On a robot's suction head, this plate locates four guide rods and carries the vacuum equipment, in 300 heads a year; weight counts, since it rides at the end of the arm. From its centre, the rods stand at ±59 mm both ways, each with a 16 mm pilot 9 long, and are screwed from below through a steel neck flange that takes the sack's load. An ejector with a 20 mm port sits at (0, 10), with M5 screws 37 to either side in y; two valves at (±104, 84) and a switch at (108, −48) have feet 58 mm long in x with M5 screws at ±22, and 6 mm air tubes pass down at (108, −96) and (−104, 34).

The sack's pull goes from the neck flange through the screws straight into the rods, so the plate is only clamped between them and hardly bends. That allows aluminium where the neck needs steel.

I use 10 mm of 6061-T6. It holds the M5 screws in 9 mm of thread, and the rods' 9 mm pilots end 1 mm short of the underside, so each rod's shoulder clamps the plate and not its own tip.

At 300 × 250 mm the plate reaches 13 mm beyond the switch's foot and 17 beyond the valves', which keeps them from being the first things to be knocked.

The outline, the 20 mm vacuum port and two 12 mm holes for the tubes are laser-cut. The four 16 mm rod seats are not left to the laser: they are bored in one set-up, with the threads, because their spacing decides whether the head slides freely. The plate is then tumbled and painted, with the seats and threads plugged and the faces that the rods' shoulders and the neck flange clamp masked. The pilots have only 0.03 mm of play in their seats, which a coat of paint would more than fill, and paint in a clamped joint settles and slackens the screws.

CAD program (CadQuery, mm):

```python
"""Lower plate."""

import cadquery as cq

LEAD = 0.6  # lead-in chamfer of seats and spigots


def corners(x, y):
    return [(x, y), (-x, y), (-x, -y), (x, -y)]


def shifted(spots, dx=0, dy=0):
    return [(x + dx, y + dy) for x, y in spots]


LOWER, LOWER_T = (300, 250), 10
ROD_SPOTS = corners(59, 59)
ROD_D = 16
EJECTOR_AT, VALVE_AT, SWITCH_AT, SENSE_AT = (0, 10), (104, 84), (108, -48), (108, -96)
BLOW_VALVE_AT = (-104, 84)
BLOW_AT = (-104, 34)
EJECTOR_SPOTS, UNIT_SPOTS = [(0, -37), (0, 37)], [(-22, 0), (22, 0)]
LOWER_THREADS = [*shifted(EJECTOR_SPOTS, *EJECTOR_AT), *(spot for at in (VALVE_AT, BLOW_VALVE_AT, SWITCH_AT) for spot in shifted(UNIT_SPOTS, *at))]

result = (
    cq.Workplane("XY")
    .box(*LOWER, LOWER_T, centered=(True, True, False))
    .edges("|Z")
    .fillet(6)
    .faces(">Z")
    .workplane(origin=(0, 0, LOWER_T))
    .pushPoints([EJECTOR_AT])
    .hole(20)
    .pushPoints([SENSE_AT, BLOW_AT])
    .hole(12)
    .pushPoints(ROD_SPOTS)
    .cskHole(ROD_D, ROD_D + 2 * LEAD, 90)
    .pushPoints(LOWER_THREADS)
    .hole(5)
)
```
